The outer end of a drone's arm is an open aluminium tube, 12 mm outside and 10 inside, with a sawn edge. Close it, so that grit stays out and the edge cannot cut a hand or a travel case. The closure must go on by hand after the motors are fitted, and stay on through vibration and light knocks.

A motor mount surrounds the tube from 9.5 mm behind its end, so only that length is free outside. The ground lies 10 mm below the tube's axis, and the cap must not touch it. Beyond the end there is nothing in the way. It carries no working load. Quantity: 240 a year.

A cap that slips over the outside covers the sawn edge as well as the bore. I turn it from acetal rod, which is tough, springs a little, and needs no mould for 240 pieces.

The skirt reaches 8.5 mm along the tube, 1 mm short of the motor mount. A full-length tight bore would be hard to push on and would need accuracy all the way. Instead the bore is 12.1 mm, with a ring 1.1 mm long at each end that narrows it to 11.9. The 0.1 mm of interference stretches the rings by 0.8%, and two rings set apart keep the cap from rocking. A 0.3 mm chamfer at the mouth starts it on the tube.

The outside is 14.4 mm, which leaves 1.25 mm of wall at the rings and 2.8 mm to the ground. The floor is 1 mm thick, and its outer edge is rounded to 0.8 mm.

The part in OpenSCAD (millimetres):

```openscad
// Arm cap. Its floor lies on z = 0, against the tube's end.

$fn = 96;
eps = 0.01;

LEAD_IN = 0.3;
PUSH_FIT = 0.1;  // interference at the two turned rings that grip the tube, twice their 0.05 tolerance
ARM_D = 12;
CAP_D = 14.4;
CAP_L = 9.5;
CAP_EDGE_R = 0.8;
CAP_FLOOR = 1;
CAP_BORE = ARM_D + 0.1;
CAP_RING_D = ARM_D - PUSH_FIT;
CAP_RING_L = 1.1;
CAP_RAMP_L = 0.5;

mouth = CAP_FLOOR - CAP_L;
ring = CAP_RING_D / 2;

module outline() {
    hull() {
        translate([0, mouth]) square([CAP_D / 2, CAP_L - CAP_EDGE_R]);
        translate([0, mouth]) square([CAP_D / 2 - CAP_EDGE_R, CAP_L]);
        translate([CAP_D / 2 - CAP_EDGE_R, CAP_FLOOR - CAP_EDGE_R]) circle(CAP_EDGE_R);
    }
}

// the bore, with a ring at each end that grips the tube
module bore() {
    polygon([
        [-eps, mouth - eps],
        [ring + LEAD_IN, mouth - eps],
        [ring + LEAD_IN, mouth],
        [ring, mouth + LEAD_IN],
        [ring, mouth + CAP_RING_L],
        [CAP_BORE / 2, mouth + CAP_RING_L + CAP_RAMP_L],
        [CAP_BORE / 2, -CAP_RING_L - CAP_RAMP_L],
        [ring, -CAP_RING_L],
        [ring, 0],
        [-eps, 0]
    ]);
}

rotate_extrude()
    difference() {
        outline();
        bore();
    }
```
